Needed 40 times a year, this stub carries the front wheel of a small loader's track from one side only. Measure z outward from the back of its carrier, a sliding plate 12 mm thick with a reamed 25 mm hole. On the stub sit a 25 mm bore seal ring from z = 12 to 29 and two 6205 bearings, at 29 to 44 and 76 to 91, with a sleeve between them; the inner rings stand still and must be clamped endways. Behind the carrier lies an 8 mm frame plate with a slot 40.6 mm wide, along which the assembly slides. A stone in the track can pull with 5.3 kN at z = 58. Mud and water reach the back.

The load hangs 46 mm outside the carrier, so bending rules: 5.3 kN x 46 mm = 244 Nm. On a 25 mm section that is 160 MPa, about half of what C45 bears before it yields. The bearings' bore therefore serves as the diameter all along.

It is turned from bar and ground. The first 11 mm are 25.04 mm across, a press fit in the carrier. The rest is 24.98 mm, so that rings and bearings slide on by hand. A head 40 mm across and 7 mm thick stops it against the carrier's back. The head also runs in the frame plate's slot, with 0.3 mm on each side, and stays below the plate's far face.

The outer end stops at z = 90.5, half a millimetre inside the last bearing. A washer and bolt in the M10 thread, 20 mm deep, then press on the bearing and not on the axle, and clamp the whole stack.

The part in CadQuery (millimetres):

```python
"""Idler axle. Ground, pressed through the slider from behind, and drawn against it by the end bolt; z = 0 under the head."""

import math
import cadquery as cq

PITCH = {3: 0.5, 4: 0.7, 5: 0.8, 6: 1, 8: 1.25, 10: 1.5, 12: 1.5, 16: 1.5, 20: 1.5, 22: 1}
TAP_DRILL = {4: 3.3, 5: 4.2, 6: 5, 8: 6.8, 10: 8.5, 12: 10.5}
FIT = 0.02  # play of a shaft in a hub or a standing bearing ring
HULL_X = 229
TRACK_X = 295
B6205 = (25, 52, 15)
IDLER_BEARINGS = (-29, 18)
END_THREAD = 20
INNER_T = 8
FRAME_X = HULL_X + INNER_T
SLIDER_T = 12
IDLER_SEAT_D = B6205[0] + 0.04  # H7/s6 in the slider


def toward(a, b, distance):
    """The point at a distance from a, on the way to b."""
    return tuple(p + (q - p) * distance / math.dist(a, b) for p, q in zip(a, b))


def half_section(*corners):
    """The half section of a turned piece, in the XZ plane: (diameter, z), or (diameter, z, chamfer)."""
    points, plain = [], [(c[0] / 2, c[1]) for c in corners]
    for k, c in enumerate(corners):
        points += [toward(plain[k], plain[n % len(plain)], c[2]) for n in (k - 1, k + 1)] if len(c) > 2 else [plain[k]]
    return cq.Workplane("XZ").polyline(points).close()


def drill_depth(d, depth):
    """Full-diameter depth of the tap drill under a thread."""
    return depth + math.ceil(3 * PITCH[d])


def tapped(d, depth, z=0, way=-1, deep=None):
    """Corners of a blind tapped hole from its mouth at z to the drill's point."""
    core, deep = TAP_DRILL[d], deep or drill_depth(d, depth)
    return [(d, z), (d, z + way * depth), (core, z + way * depth), (core, z + way * deep), (0, z + way * (deep + core / 2 / math.tan(math.radians(59))))]


d, end = B6205[0] - FIT, TRACK_X + IDLER_BEARINGS[1] + B6205[2] - 0.5 - FRAME_X
axle = half_section(
    (0, -7),
    (40, -7, 0.5),
    (40, 0),
    (IDLER_SEAT_D, 0),
    (IDLER_SEAT_D, SLIDER_T - 1),
    (d, SLIDER_T),
    (d, end, 1),
    *tapped(10, END_THREAD, end),
).revolve(360, (0, 0), (0, 1))

result = axle
```
